We need the hard body under the fur of a toy mouse. The plush is 3 mm thick and glued on. Datum: rear axle centre, x to the nose, z up. The fur's surface passes through these half widths and heights: x −36: 22, 14; x 0: 36.5, 55; x 18: 35, 57; x 54: 28.5, 47; x 82: 25, 42; x 105: 12, 20. Sections are arches standing on z −8.

The chassis rim is at z 2, with 1 mm of folded hem between. Its screw pillars meet you at (−22.5, ±15.5, 16) and (67, 0, 31), for 2.3 mm tapping screws from below. A 5.8 mm tail leaves at the rear, centred on z 6.

Eyes sit at (85, ±17, 28) and the nose at (110, 0, 7.5), on 3.4 mm stems with 4.4 mm necks, heat staked inside by a straight tool. Each must hold 50 N. A child may press the back with 50 N. Yearly need: 100,000.

The fur takes its shape from this part, so the outside lies 3 mm under the given surface. At 100,000 a year, injection-moulded ABS suits it, with a 1.4 mm wall. The arches are widest below the rim, so the shell leaves a plain two-part tool without slides.

The rim ends at z 3, which leaves the hem its 1 mm. Three 4.6 mm bosses run down from the roof to the pillars and also carry hand pressure into the chassis. A notch at the rear, 7.8 mm wide, closes over the tail and leaves 1 mm each side for the hem.

The eye stems point 56° outward and 33° up. Seen from inside, each then faces out under the opposite rim, where a straight staking tip can reach. Small pads give the staked heads square seats. Because these holes cross the mould's draw, they are drilled in a jig at 3.5 mm and countersunk for the necks.

CAD program (build123d, mm):

```python
"""Body shell."""

import functools
import math
from build123d import *

WALL = 1.4
DRAFT = 0.6  # degrees, on ribs, bosses and pockets
LONG_SCREW = 8
PILOT_D = 1.8
BOSS_D = 4.6
LEAD_IN = 0.3
PELT = [  # over the fur: x, half width, height
    (-39.5, 2, -6), (-39, 12, 1), (-36, 22, 14), (-29, 30, 29), (-16, 35.5, 46), (0, 36.5, 55), (18, 35, 57), (38, 31, 53),
    (54, 28.5, 47), (68, 28, 45), (82, 25, 42), (95, 18, 32), (105, 12, 20), (110, 6, 6), (111, 2, -5)]
KEEL, FULLNESS = -8, 2.3  # where the arches stand, and how full they are
RIM = 2  # the fur's lower edge and the top of the chassis
FUR = 3  # plush with its pile laid
HEM_T = 1
SHELL_RIM = RIM + HEM_T
EYE_AT = (85, 17, 28)
NOSE_AT = (110, 0, 7.5)
BEAD_SINK = 1.2
NECK_D = 4.4
STEM_D = 3.4
STAKE_D = 5.2
EYE_STEM = 3.9
EYE_TURN, EYE_RISE, EYE_PAD_SLOPE = 56, 33, 28  # an eye's stem points out under the far rim, so a straight 6 mm staking tip reaches it
TAIL_Z = 6
TAIL_ROOT_D = 5.8
SADDLE_X = -30
SHELL_SCREWS = [(-22.5, 15.5, 16), (-22.5, -15.5, 16), (67, 0, 31)]  # x, y, where boss and sleeve meet
cos, sin, tan = (lambda a, f=f: f(math.radians(a)) for f in (math.cos, math.sin, math.tan))
ADD, CUT = Mode.ADD, Mode.SUBTRACT


def drafted(face, height, angle):
    """Extrudes a level face along z; its walls lean in by the angle."""
    solid = Solid.extrude(face, (0, 0, height))
    walls = solid.faces().filter_by(Plane.XY, reverse=True)
    return solid.draft(walls, Plane(face.center(), z_dir=(0, 0, height)), angle) if angle else solid


def drafted_block(x0, x1, y0, y1, root, tip, r=0, draft=DRAFT):
    """A block that has its sizes at the tip and grows toward its root."""
    plane = Plane(((x0 + x1) / 2, (y0 + y1) / 2, tip), (1, 0, 0), (0, 0, 1))
    face = Face(Wire.make_rect(abs(x1 - x0), abs(y1 - y0), plane))
    return drafted(face.fillet_2d(r, face.vertices()) if r else face, root - tip, -draft)


def drafted_post(x, y, d, root, tip, draft=DRAFT):
    """A round post that has its diameter at the tip and grows toward its root."""
    plane, height = Plane((x, y, root), z_dir=(0, 0, tip - root)), abs(tip - root)
    return Solid.make_cone(d / 2 + height * tan(draft), d / 2, height, plane) if draft else Solid.make_cylinder(d / 2, height, plane)


def post(*sizes, mode=ADD, **more):
    add(drafted_post(*sizes, **more), mode=mode)


def bore(x, y, d, mouth, floor, draft=0):
    """A cored hole with a lead-in at its mouth; with draft it has its diameter at the floor."""
    post(x, y, d, mouth, floor, draft=draft, mode=CUT)
    post(x, y, d, mouth, mouth + math.copysign(LEAD_IN, floor - mouth), draft=35, mode=CUT)


def pilot(x, y, mouth, depth, d=PILOT_D):
    """The tapered hole for a tapping screw, of full size half way down."""
    bore(x, y, d - abs(depth) * tan(DRAFT), mouth, mouth + depth, DRAFT)


def turned(points):
    """Revolves an outline of (radius, z) about z; a third number rounds that corner."""
    with BuildSketch(Plane.XZ, mode=Mode.PRIVATE) as section:
        with BuildLine():
            Polyline(*[corner[:2] for corner in points], close=True)
        make_face()
        for r, z, radius in (corner for corner in points if len(corner) == 3):
            fillet(section.vertices().sort_by_distance((r, z, 0))[0], radius)
    return Solid.revolve(section.sketch.face(), 360, Axis.Z)


SPINE = Edge.make_spline([Vector(*row) for row in PELT])


def on_pelt(along, angle):
    """A point of the fur's surface and its outward normal."""
    def arch(row, a):
        r = (abs(cos(a)) ** FULLNESS + abs(sin(a)) ** FULLNESS) ** (-1 / FULLNESS)
        return Vector(row.X, row.Y * r * cos(a), KEEL + (row.Z - KEEL) * r * sin(a))
    row, way = spine_at(along)
    point = arch(row, angle)
    return point, (arch(row, angle + 0.1) - arch(row, angle - 0.1)).cross(arch(row + way * 0.01, angle) - point).normalized()


@functools.cache
def spine_at(along):
    return SPINE @ along, SPINE % along


@functools.cache
def seat_on_pelt(near, side=1):
    """The plane that touches the fur nearest to a point; side -1 is the mouse's right."""
    def toward(along):
        row = spine_at(along)[0]
        return on_pelt(along, math.degrees(math.atan2((near[2] - KEEL) / (row.Z - KEEL), side * near[1] / row.Y)))
    point, normal = min((toward(k / 500) for k in range(250, 495)), key=lambda found: (found[0] - Vector(near[0], side * near[1], near[2])).length)
    return Plane(point, z_dir=normal)


@functools.cache
def pelt(depth, arches=44, points=16):
    """The body as it lies that deep under the fur's surface."""
    sections = []
    for k in range(arches + 1):
        spots = [on_pelt(k / arches, 180 * i / points) for i in range(points + 1)]
        square_end = {0: Vector(-1, 0, 0), arches: Vector(1, 0, 0)}.get(k)
        spots = [point - (square_end or normal) * depth for point, normal in spots]
        sections.append(Wire([Edge.make_spline(spots, parameters=list(range(points + 1))), Edge.make_line(spots[-1], spots[0])]))
    return Solid.make_loft(sections)


def slab(z0, z1):
    return drafted_block(-60, 130, -60, 130, z0, z1, draft=0)


def bead_seats():
    """Under the heads of the right eye, the left eye and the nose, with z along their stems."""
    eyes = [Plane(seat_on_pelt(EYE_AT, side).offset(-BEAD_SINK).origin, z_dir=(cos(EYE_RISE) * cos(EYE_TURN), side * cos(EYE_RISE) * sin(EYE_TURN), sin(EYE_RISE))) for side in (-1, 1)]
    return [*eyes, seat_on_pelt(NOSE_AT).offset(-BEAD_SINK)]


def tail_notch(top=TAIL_Z + TAIL_ROOT_D / 2, half=TAIL_ROOT_D / 2 + HEM_T):
    """A notch in the rump, open below; the shell's lies on the tail and leaves room for the hem."""
    return drafted_block(SADDLE_X - 13, SADDLE_X - 1, -half, half, KEEL, top)


drilled = True

with BuildPart() as shell:
    add(pelt(FUR) & slab(SHELL_RIM, 70))
    add(pelt(FUR + WALL), mode=CUT)
    for x, y, meet in SHELL_SCREWS:
        add(drafted_post(x, y, BOSS_D, 50, meet) & pelt(FUR + WALL / 2))
        pilot(x, y, meet, LONG_SCREW)
    pad = STAKE_D / 2 + 0.1
    for seat in bead_seats()[:2]:  # square seats for the eyes' staked heads
        add(Solid.make_cone(pad, pad + 2 / tan(EYE_PAD_SLOPE), 2, seat.offset(-EYE_STEM)) & pelt(FUR + WALL / 2))
    add(tail_notch(), mode=CUT)
    if drilled:
        bore_r, sunk = STEM_D / 2 + 0.05, BEAD_SINK - FUR
        hole = turned([(0, -6), (bore_r, -6), (bore_r, sunk + bore_r - NECK_D / 2), (NECK_D / 2 + 1, sunk + 1), (0, sunk + 1)])
        add([seat.location * hole for seat in bead_seats()], mode=CUT)

result = shell.part
```
